Please design the bush that guides a 24.98 mm hardened plunger between its two seals in an adhesive doser. The plunger slides 64 mm at up to 37 mm/s.

Take the heel of the lower lip seal as z = 0, z up.

- The lower seal (25 × 33 × 5) sits in a 33 mm bore in the chamber sleeve, whose end face is at z = 1.8. At 300 bar it pushes up with 10.9 kN and must be backed closely, with no gap at its heel.
- The body round the bush has a 42 mm H7 bore.
- The gland above stops the bush at z = 18.
- An equal upper seal, lips down, must lie flush with the top.
- Barrier oil comes from the back through a 4 mm hole in the body at z = 8, and is bled through another on the left. It must reach the plunger, and must not escape upward round the bush.

300 a year.

Bronze runs well on a hardened plunger in oil, so the bush is turned from phosphor bronze. Its bore is 25.04 mm, 0.03 mm clear all round.

A nose 2 mm long and 32.96 mm across enters the sleeve and backs the lower seal, with a radial gap of 0.02 mm. The shoulder behind it is at z = 2, so the 0.2 mm of end play lies there and not at the seal's heel.

The upper end is bored to 33 mm for the second seal. The ring left outside it passes the load to the gland. It is thinnest under the O-ring groove, 2.5 mm: 10.9 kN / 279 mm² = 39 MPa.

A groove 3 mm wide round the outside at z = 8 leads the oil round from the back hole to the bleed. Two 2.5 mm cross holes take it to a matching groove round the plunger, so the bush needs no angular position. An O-ring at z = 13.5 keeps the oil from passing upward outside.

The part in build123d (millimetres):

```python
"""Guide bush."""

from math import radians, tan
from typing import NamedTuple
from build123d import *

BACK = (0, 1, 0)
FRONT = (0, -1, 0)
LOW, HIGH = (Align.CENTER, Align.CENTER, Align.MIN), (Align.CENTER, Align.CENTER, Align.MAX)
EDGE = 0.5
SLIP = 0.04  # play of a spigot in its H7 bore
RAMP = 20
POINT = 140


class Holes(NamedTuple):
    """Like holes whose mouths `at` lie in a face that looks along `way`."""
    kind: str  # drill, flat (flat-bottomed), tap, ream or bore
    at: list
    way: tuple
    d: float
    depth: float
    through: bool = False
    pitch: float = 0
    head: tuple = ()  # counterbore: diameter, depth
    point: float = POINT
    ramp: float = 0  # height of a bore's lead-in for O-rings

    @property
    def core(self):
        """Diameter and depth of the drilled hole under a thread or a reamed length."""
        if self.kind == "tap":
            return round((self.d - self.pitch) * 20) / 20, self.depth + (0 if self.through else 3 * self.pitch)
        return round(self.d - 0.2, 1), self.depth + (0 if self.through else 1)


def ramp_length(height):
    return height / tan(radians(RAMP))


def steps(*rows, inside=False):
    """Turned outline (diameter, z) through lengths (diameter, from, to, chamfer); every corner that stands out is chamfered."""
    way, points = -1 if inside else 1, []
    for k, (d, z0, z1, *edge) in enumerate(rows):
        c = edge[0] if edge else EDGE
        low, high = (c and (not 0 <= n < len(rows) or way * (d - rows[n][0]) > 2 * c) for n in (k - 1, k + 1))
        points += [(d - 2 * way * c, z0), (d, z0 + c)] if low else [(d, z0)]
        points += [(d, z1 - c), (d - 2 * way * c, z1)] if high else [(d, z1)]
    return points


PLUNGER_D = 25
GUIDE_D = 42
SEAL_D = 33
SEAL_H = 5
GUIDE_Z = 291
GUIDE_TOP = 309
GUIDE_RING = (38, 2.5)


def ring_groove(ring, z):
    """Groove for an O-ring whose middle lies at z."""
    return ring[0], round(z - 0.66 * ring[1], 2), round(z + 0.66 * ring[1], 2)


GUIDE_NOSE = 2  # length of the nose that backs the lower seal inside the sleeve's bore, so that the end play lies away from the seal's heel
GUIDE_L, GUIDE_OIL = GUIDE_TOP - GUIDE_Z, 8
GUIDE_SEAL = GUIDE_L - SEAL_H - 0.5
GUIDE_OUT = steps((SEAL_D - SLIP, 0, GUIDE_NOSE, 0.1), (GUIDE_D - SLIP, GUIDE_NOSE, GUIDE_L))
GUIDE_IN = steps((PLUNGER_D + 0.04, 0, GUIDE_SEAL, 0.2), (SEAL_D, GUIDE_SEAL, GUIDE_L), inside=True)
GUIDE_RINGS = ((GUIDE_RING, 13.5),)
GUIDE_GALLERY, GUIDE_GROOVE = ((d, GUIDE_OIL - 1.5, GUIDE_OIL + 1.5) for d in (39, 27))  # lead the oil round the bush and round the plunger
GUIDE_HOLES = {name: Holes("drill", [(0, way[1] * GUIDE_GALLERY[0] / 2, GUIDE_OIL)], way, 2.5, 6.5, True) for name, way in (("front", FRONT), ("back", BACK))}


def turned(outside, inside=None):
    """Revolves the section between two outlines of (diameter, z)."""
    inside = inside or [(0, outside[0][1]), (0, outside[-1][1])]
    closed = outside + inside[::-1] + ([(0, outside[0][1])] if inside[0][0] == 0 and inside[0][1] != outside[0][1] else [])
    with BuildSketch(Plane.XZ) as section:
        with BuildLine():
            Polyline(*dict.fromkeys((d / 2, z) for d, z in closed), close=True)
        make_face()
    revolve(section.sketch, axis=Axis.Z)


def grooves(*cuts, rings=()):
    for root, z0, z1 in (*cuts, *(ring_groove(*r) for r in rings)):
        with BuildSketch(Plane.XY.offset(z0)) as groove:
            Circle(root / 2 + 10)
            Circle(root / 2, mode=Mode.SUBTRACT)
        extrude(groove.sketch, amount=z1 - z0, mode=Mode.SUBTRACT)


def ramp(d, height):
    """Lead-in of a bore whose mouth is the current location."""
    Cone(d / 2, d / 2 + height, ramp_length(height), align=HIGH, mode=Mode.SUBTRACT)


def drill(holes):
    for h in holes.values():
        with Locations(*[Plane(at, z_dir=h.way) for at in h.at]):
            with Locations((0, 0, -h.depth)):
                Cylinder(h.d / 2, h.depth + h.d / 2, align=LOW, mode=Mode.SUBTRACT)
            if h.head:
                Cylinder(h.head[0] / 2, h.head[1], align=HIGH, mode=Mode.SUBTRACT)
            if h.ramp:
                ramp(h.d, h.ramp)
            elif h.kind == "bore":  # lead-in
                Cone(h.d / 2, h.d / 2 + EDGE, EDGE, align=HIGH, mode=Mode.SUBTRACT)
            if not h.through and h.kind in ("drill", "tap", "ream"):
                d, depth = (h.d, h.depth) if h.kind == "drill" else h.core
                Cylinder(d / 2, depth, align=HIGH, mode=Mode.SUBTRACT)
                with Locations((0, 0, -depth)):
                    Cone(0, d / 2, d / 2 / tan(radians(h.point / 2)), align=HIGH, mode=Mode.SUBTRACT)


def rod(d, z0, z1, mode=Mode.ADD):
    with Locations((0, 0, z0)):
        Cylinder(d / 2, z1 - z0, align=LOW, mode=mode)


with BuildPart() as bush:
    turned(GUIDE_OUT, GUIDE_IN)
    grooves(GUIDE_GALLERY, rings=GUIDE_RINGS)
    rod(*GUIDE_GROOVE, Mode.SUBTRACT)
    drill(GUIDE_HOLES)

result = bush.part
```
